These sheets, bonded into a stack 7 mm long, form the wound core of a small motor whose magnets turn outside it. All sizes are from the motor axis.
- The stack is bonded on a fixed Ø27 tube with a flat 13.15 mm from the axis, and must sit at one angle only, with a tooth centred on the flat. Allow a 0.05 mm bond line.
- The magnets' inner faces run at radius 21.8 mm; the running gap is 0.3 mm.
- There are 28 poles of 25 µWb each; at 2,700 rpm the field alternates at 630 Hz.
- 24 coils, one to a tooth, have 17 turns of 0.40 mm wire in two layers, 0.85 mm thick in all and 4.4 mm long radially. They are wound through the slot openings.
- The finished stack gets a 0.15 mm insulating coat in the slots, which must cover the corners.
- 30,000 sheets are needed a year.

At 630 Hz solid iron would heat up, so the core is made of 0.35 mm electrical steel, M270-35A, twenty sheets to the stack. With 30,000 sheets a year, a progressive die is worth its cost.

Each tooth is 2.0 mm wide. A full pole's flux through 2.0 × 7 mm gives 1.8 T, which is high, but wider teeth would take the copper's room: coated and wound, a tooth is already 4.0 mm wide, and at radius 15.9, where the coil starts, the teeth's centres are 4.2 mm apart. The ring behind the teeth is 1.45 mm wide and carries half the flux, at 1.2 T.

The tips widen into shoes that gather flux and keep the coil in. The openings between them are 1.4 mm, or 1.1 mm after coating, so the 0.40 mm wire passes. Slot corners have 0.3 mm radius, which helps both the punch and the coat. The bore repeats the tube's flat with 0.05 mm to spare, so the stack goes on at one angle, within about 1° either way if it is centred on the tube, or 2° if it is pushed to one side. That is too loose to line up single sheets: 2° is 0.75 mm at the tips, and two sheets turned opposite ways would shut a 1.4 mm opening altogether. So close-fitting bars in the slot openings must line the sheets up while they are bonded, before the stack goes on the tube.

The model, in FreeCAD:

```python
"""Stator lamination."""

import math
import FreeCAD as App
import Part
from FreeCAD import Vector

GLUE = 0.05  # bond line
TEETH = 24
STATOR_R = 21.5
SHEET = 0.35
YOKE_R, TOOTH_W, SHOE_X, SLOT_MOUTH = 15.0, 2.0, 20.5, 1.4
PUNCH_R = 0.3
TUBE_R, TUBE_FLAT_X = 13.5, 13.15  # the flat keys the stator


def stator_slot():
    """One slot between two teeth, along +x, out past the teeth's tips."""
    half = math.radians(180 / TEETH)

    def beside_tooth(along, across):
        return along * math.cos(half) + across * math.sin(half), along * math.sin(half) - across * math.cos(half)

    root = beside_tooth(YOKE_R, TOOTH_W / 2)
    neck = beside_tooth(SHOE_X, TOOTH_W / 2)
    shoe = (neck[0] + (neck[1] - SLOT_MOUTH / 2) * math.tan(half), SLOT_MOUTH / 2)
    side = [root, neck, shoe, (STATOR_R + 2 * PUNCH_R, SLOT_MOUTH / 2)]
    return [(x, -y) for x, y in side] + side[::-1]


def stator_outline():
    points = [Vector(x, y, 0) for x, y in stator_slot()]
    slot = Part.Face(Part.makePolygon(points + points[:1])).extrude(Vector(0, 0, SHEET))
    corners = [e for e in slot.Edges if e.BoundBox.ZLength > SHEET / 2]
    slot = slot.makeFillet(PUNCH_R, corners)

    origin, axis = Vector(0, 0, 0), Vector(0, 0, 1)
    outline = Part.makeCylinder(STATOR_R, SHEET).rotated(origin, axis, 180 / TEETH)
    slots = [slot.rotated(origin, axis, (i + 0.5) * 360 / TEETH) for i in range(TEETH)]
    return outline.cut(slots)


def tube_outline(play=0.0):
    """The fixed tube's outline with its flat, enlarged by the play."""
    outline = Part.makeCylinder(TUBE_R + play, SHEET)
    flat = Part.makeBox(TUBE_R, 2 * TUBE_R, SHEET, Vector(TUBE_FLAT_X + play, -TUBE_R, 0))
    return outline.cut(flat)


lamination = stator_outline().cut(tube_outline(GLUE))

result = lamination
Part.show(result)
```
